At the back of a paint robot's elbow housing, hoses enter a thin duct that runs through a pressurised motor room. This piece holds the duct's end and closes the hole round it.
- Housing: hole of 62 mm, 18 mm deep, in a machined pad 92 mm across; four M5 threads on a 78 mm circle, at 45° to the upright.
- Duct: aluminium tube, 457 mm long, 55 mm outside, 51 mm inside, its end level with the pad's face. It must be fixed airtight, and in line, for its far end slides into a lip seal.
- Air inside at up to 15 mbar; paint mist outside.
- Hoses are dragged in and out over its edge.
- One per robot, 300 robots a year.

It is round throughout, so I turn it from 6061. A 90 mm flange, 4 mm thick, covers the hole and carries four 5.5 mm screw holes. Behind it a spigot of 61.6 mm enters the housing with 0.2 mm all round, which centres the duct closely enough.

The duct is bonded into a socket 14 mm deep and 55.4 mm wide. That gives 0.2 mm of adhesive all round and 2,400 mm² of joint, ample for the small air load, and airtight without another seal. The flange does need one, since the gap round the spigot lets the room's air out to it: a bead of liquid gasket on the pad, inside the ring of screws. A shoulder at the flange stops the tube, so its length needs no gauge. The gap alone would let the tube lean by 1.6°, or 13 mm at its far end, so a jig holds it square to the flange until the adhesive has set.

The shoulder's bore is 51 mm, like the duct's, so only the tube's play in the socket, 0.2 mm at most, can make a step inside. The shoulder's back edge has a 0.5 mm bevel, which leaves a groove at the tube's end; adhesive fills it, wiped flush before it sets. The bore's outer edge has a 2.5 mm chamfer where the hoses drag, and the flange's rim has 1 mm. Paint protects the outside.

CAD program (FreeCAD, mm):

```python
"""Duct mouth."""

import math
import FreeCAD as App
import Part
from FreeCAD import Vector

LEAD_IN = 0.5
CLEARANCE = {3: 3.4, 4: 4.5, 5: 5.5, 6: 6.6, 8: 9, 10: 11, 12: 13.5, 16: 18}
DUCT_D = 55
DUCT_WALL = 2
DUCT_PILOT = 62
DUCT_FLANGE_R = 45
DUCT_BOLTS = 78


def polar(r, angle):
    return r * math.cos(math.radians(angle)), r * math.sin(math.radians(angle))


def bolt_circle(z, d, count, start=0):
    return [Vector(*polar(d / 2, start + 360 * k / count), z) for k in range(count)]


def turn(points):
    """Revolve a half section (r, z) about the z axis."""
    corners = [Vector(r, 0, z) for r, z in points]
    face = Part.Face(Part.makePolygon(corners + corners[:1]))
    return face.revolve(Vector(0, 0, 0), Vector(0, 0, 1), 360)


SOCKET_R = DUCT_D / 2 + 0.2
PILOT_R = DUCT_PILOT / 2 - 0.2
MOUTH_R = DUCT_D / 2 - DUCT_WALL

DUCT_MOUTH_SECTION = [
    (SOCKET_R, -14 + LEAD_IN),
    (SOCKET_R + LEAD_IN, -14),
    (PILOT_R - LEAD_IN, -14),
    (PILOT_R, -14 + LEAD_IN),
    (PILOT_R, 0),
    (DUCT_FLANGE_R - LEAD_IN, 0),
    (DUCT_FLANGE_R, LEAD_IN),
    (DUCT_FLANGE_R, 4 - 1),
    (DUCT_FLANGE_R - 1, 4),
    (MOUTH_R + 2.5, 4),
    (MOUTH_R, 4 - 2.5),
    (MOUTH_R, LEAD_IN),
    (MOUTH_R + LEAD_IN, 0),
    (SOCKET_R, 0),
]

mouth = turn(DUCT_MOUTH_SECTION)

# screw holes
holes = [Part.makeCylinder(CLEARANCE[5] / 2, 4 + 2, at) for at in bolt_circle(-1, DUCT_BOLTS, 4, 45)]
mouth = mouth.cut(holes)

result = mouth
Part.show(result)
```
